Two of these keep dust, oil mist and splashes out of a motor's encoder, one on each side of a flat plate clamped between two castings. That makes 60,000 a year.

Steel spacers hold each gap at 1.1 mm. They are Ø5 and stand at (±23.4, ±33) from the motor axis, passing through the joint, each with an M3 screw of class 8.8 inside.

The joint face is nominally 80 mm across its slightly crowned sides; draft takes 0.2 mm a side off one casting. Each corner is cut back along the points (22, 39.5), (28, 36), (28.8, 26.6), (33.4, 20.1), (38.2, 19.4) and (39.8, 15), with a 1.5 mm radius at the four points between the first and the last. Inside, a Ø70 opening must stay free. The seal's edge is visible from outside.

The castings reach 100 °C. The joint is opened only for repair.

A flat gap with an odd outline suits a flat seal cut from sheet on a steel-rule die, which costs little to make. FKM stands the 100 °C and the oil mist.

The sheet is 1.5 mm thick. In a 1.1 mm gap that is 0.4 / 1.5 = 27 % of squeeze, set by the spacers and not by how hard the screws are tightened, provided that the screws can close the joint onto the spacers. Common 75 Shore A sheet would need roughly 8 MPa for this squeeze, or 10 kN over the seal's 1,200 mm², and four M3 screws give only about 8 kN. The sheet is therefore 60 Shore A, which takes about 4 MPa, or 5 kN.

Before it is squeezed, the outline is 0.1 mm inside the nominal joint face, so it stands about 0.1 mm proud of the drafted casting. The opening is Ø72.4, which is 1.2 mm clear of the Ø70 hole all round.

Squeezed rubber keeps its volume, so the 3.7 mm band along the sides widens by 3.7 × 0.4 / 1.1 = 1.3 mm, about 0.7 mm at each edge. Inside, that leaves some 0.5 mm to the Ø70 opening that must stay free. With an opening of only Ø70.6, the band would be 4.6 mm wide, swell about 0.8 mm at each edge and reach some 0.5 mm into the Ø70. Outside, the squeezed edge stands about 0.8 mm proud of the drafted casting.

Beside the four screw holes the band is wider, up to 7.4 mm. By the same sum it swells about 1.3 mm at each edge there, which is some 0.1 mm into the Ø70. The first seals must be looked at in a closed joint, and the die's opening eased at those places if the rubber does reach in.

Four Ø5.4 holes let the spacers through with 0.2 mm all round. The band runs on both sides of each hole, about 1.5 mm wide inside and 2 mm outside. These are its narrowest places, and they lie right beside the screws, where the castings bow least.

The model, in FreeCAD:

```python
"""Cover seal."""

import FreeCAD as App
import Part
from FreeCAD import Vector
from math import sin, sqrt, tan

FRAME = 80
SIDE_R = 500
AXIS_H = FRAME / 2
SEAL_T = 1.5  # FKM of 60 Shore A; the screws can't close the joint on harder sheet
SPACER = (3.2, 5, 4.5)  # sets the squeeze of both cover seals
REAR = (22, [(28, 36), (28.8, 26.6), (33.4, 20.1), (38.2, 19.4)], 15)
COVER_SCREWS = [Vector(x, y, 0) for x in (-46.8 / 2, 46.8 / 2) for y in (-66 / 2, 66 / 2)]
RECESS_D = 70


def rounded_line(points, radius):
    """The edges of an open polyline with its inner corners rounded."""
    edges = []
    start = points[0]
    for before, corner, after in zip(points, points[1:], points[2:]):
        u = (before - corner).normalize()
        v = (after - corner).normalize()
        half = u.getAngle(v) / 2
        p1 = corner + u * (radius / tan(half))
        p2 = corner + v * (radius / tan(half))
        middle = corner + (u + v).normalize() * (radius / sin(half) - radius)
        edges.append(Part.LineSegment(start, p1).toShape())
        edges.append(Part.Arc(p1, middle, p2).toShape())
        start = p2
    edges.append(Part.LineSegment(start, points[-1]).toShape())
    return edges


def section(top, between, side):
    """The body's outline: four slightly crowned sides, joined by four like corners."""
    crown = lambda t: AXIS_H - SIDE_R + sqrt(SIDE_R**2 - t**2)
    corner = [(top, crown(top)), *between, (crown(side), side)]
    edges = []
    for s in (1, -1):
        edges.append(Part.Arc(Vector(s * crown(side), -s * side, 0), Vector(s * AXIS_H, 0, 0),
                              Vector(s * crown(side), s * side, 0)).toShape())
        edges += rounded_line([Vector(s * x, s * y, 0) for x, y in reversed(corner)], 1.5)
        edges.append(Part.Arc(Vector(s * top, s * crown(top), 0), Vector(0, s * AXIS_H, 0),
                              Vector(-s * top, s * crown(top), 0)).toShape())
        edges += rounded_line([Vector(-s * x, s * y, 0) for x, y in corner], 1.5)
    return Part.Face(Part.Wire(edges))


def joint_face():
    """The castings' joint face, less the spacers' holes; both seals and the plate between them share it."""
    face = section(*REAR).makeOffset2D(-0.1, 2)  # 2: sharp corners
    for p in COVER_SCREWS:
        hole = Part.Circle(p, Vector(0, 0, 1), SPACER[1] / 2 + 0.2)
        face = face.cut(Part.Face(Part.Wire(hole.toShape())))
    return face


seal = joint_face().extrude(Vector(0, 0, SEAL_T))
seal = seal.cut(Part.makeCylinder(RECESS_D / 2 + 1.2, SEAL_T + 2, Vector(0, 0, -1)))  # room for the squeezed rubber to swell

result = seal
Part.show(result)
```
